Background: two equal halves of a clamp ring hold a prosthetic arm to its socket, and set the friction with which it turns.
- They draw together two flanges, 69 mm in diameter, with a washer between. Across their outer cones the stack measures 7.8 mm at the rim and 9.8 mm at the 64 mm necks.
- Room between the shoulders above and below: 13.2 mm. Outside, at most 85 mm across, for a sleeve.
- The halves are joined by two M3 x 12 cap screws, each on a stack of disc springs 6 mm across and 1.8 mm high, set to 100 N, that takes up the washer's wear.
- The clinic adjusts the screws from outside with a hex key.
- Worst load: 68 N m of tilt, which is 20 N per mm of flange at the peak.
- 300 halves a year.

I turn a complete ring of 6061-T6 with its V-groove, then saw it in two, so both halves share the same cones. The ring is 82 mm across and 12.8 mm high, which leaves 0.2 mm to each shoulder.

The groove follows the flanges' cones but is cut to radius 34.8, 0.3 mm beyond their rims. The halves therefore bear on the cones, with 0.3 mm left for wear before they bottom. A gap of 1.2 mm between their ends leaves travel for wear.

Each half has a screw seat at one end and an M3 thread at the other, so one piece serves for both. The seat is a 6.2 mm counterbore that guides the springs and opens through the outer face for the key. The screw gets 4.6 mm of thread. At 20 N per mm the lip, 2.6 mm thick at its root, sees only some 23 MPa.

CAD program (build123d, mm):

```python
"""Band half."""

from build123d import *

PITCH = {2: 0.4, 3: 0.5, 4: 0.7, 5: 0.8, 6: 1}
CLEARANCE = {2: 2.4, 3: 3.4, 4: 4.5}
BAND_R, BAND_Z, BAND_GAP = 41, (43.2, 56), 0.6
BAND_MID = sum(BAND_Z) / 2
NECK_R = 32
FLANGE_R = 34.5
VEE_HALF, VEE_SLOPE = 4.9, 0.4
BAND_SCREW_X = 37.9
BAND_SCREW_SEAT = 5
BAND_THREAD = 5.5
BAND_COUNTERBORE = 6.2
CUT = Mode.SUBTRACT
Y = Vector(0, 1, 0)
Z = Vector(0, 0, 1)


def outline(corners, plane=Plane.XY):
    """A sketch through corners (x, y) or (x, y, radius)."""
    area = sum(a[0] * b[1] - b[0] * a[1] for a, b in zip(corners, corners[1:] + corners[:1]))
    with BuildSketch() as sketch:
        Polygon(*[tuple(c[:2]) for c in corners[::1 if area > 0 else -1]], align=None)
        for x, y, radius in (c for c in corners if len(c) == 3):
            fillet(sketch.vertices().sort_by_distance((x, y, 0))[0], radius)
    return plane.location * sketch.sketch


def prism(corners, low, high, plane=Plane.XY, mode=Mode.ADD):
    extrude(outline(corners, plane.offset(low)), high - low, dir=plane.z_dir, mode=mode)


def block(xs, ys, zs, radius=0, plane=Plane.XY, mode=Mode.ADD):
    corners = [(xs[i], ys[j], radius)[:3 if radius else 2] for i, j in ((0, 0), (1, 0), (1, 1), (0, 1))]
    prism(corners, min(zs), max(zs), plane, mode)


def turned(profile, at=(0, 0, 0), mode=Mode.ADD):
    """Revolves (radius, z) corners about an upright axis."""
    revolve(Pos(at) * outline(profile, Plane.XZ), Axis(at, Z), mode=mode)


def rod(d, at, way, length, mode=Mode.ADD):
    add(Solid.make_cylinder(d / 2, length, Plane(origin=at, z_dir=way)), mode=mode)


def hole(d, at, way, depth, mouth=0):
    """A drilled hole; mouth is the diameter of its 90 degree countersink or lead-in."""
    rod(d, at, way, depth, CUT)
    if mouth:
        add(Solid.make_cone(mouth / 2, d / 2, (mouth - d) / 2, Plane(origin=at, z_dir=way)), mode=CUT)


def tapped(d, at, way, depth):
    """A blind thread, with its core hole three pitches deeper."""
    hole(d, at, way, depth)
    hole(d - PITCH[d], at, way, depth + 3 * PITCH[d])


def vee(r, side):
    """A corner on the upper or lower cone that the band bears on."""
    return r, BAND_MID + side * (VEE_HALF - VEE_SLOPE * (r - NECK_R))


def band_blank():
    low, high = BAND_Z
    with BuildPart() as ring:
        turned([(NECK_R + 0.4, low), (BAND_R - 0.4, low), (BAND_R, low + 0.4), (BAND_R, high - 0.4), (BAND_R - 0.4, high), (NECK_R + 0.4, high),
                vee(NECK_R + 0.4, 1), vee(FLANGE_R + 0.3, 1), vee(FLANGE_R + 0.3, -1), vee(NECK_R + 0.4, -1)])
    return ring.part


with BuildPart() as band:
    add(band_blank())
    block((-50, 50), (-BAND_GAP, 50), (40, 60), mode=CUT)
    hole(CLEARANCE[3], (-BAND_SCREW_X, 0, BAND_MID), -Y, BAND_SCREW_SEAT)
    hole(BAND_COUNTERBORE, (-BAND_SCREW_X, -BAND_SCREW_SEAT, BAND_MID), -Y, 20)
    tapped(3, (BAND_SCREW_X, -BAND_GAP, BAND_MID), -Y, BAND_THREAD)

result = band.part
```
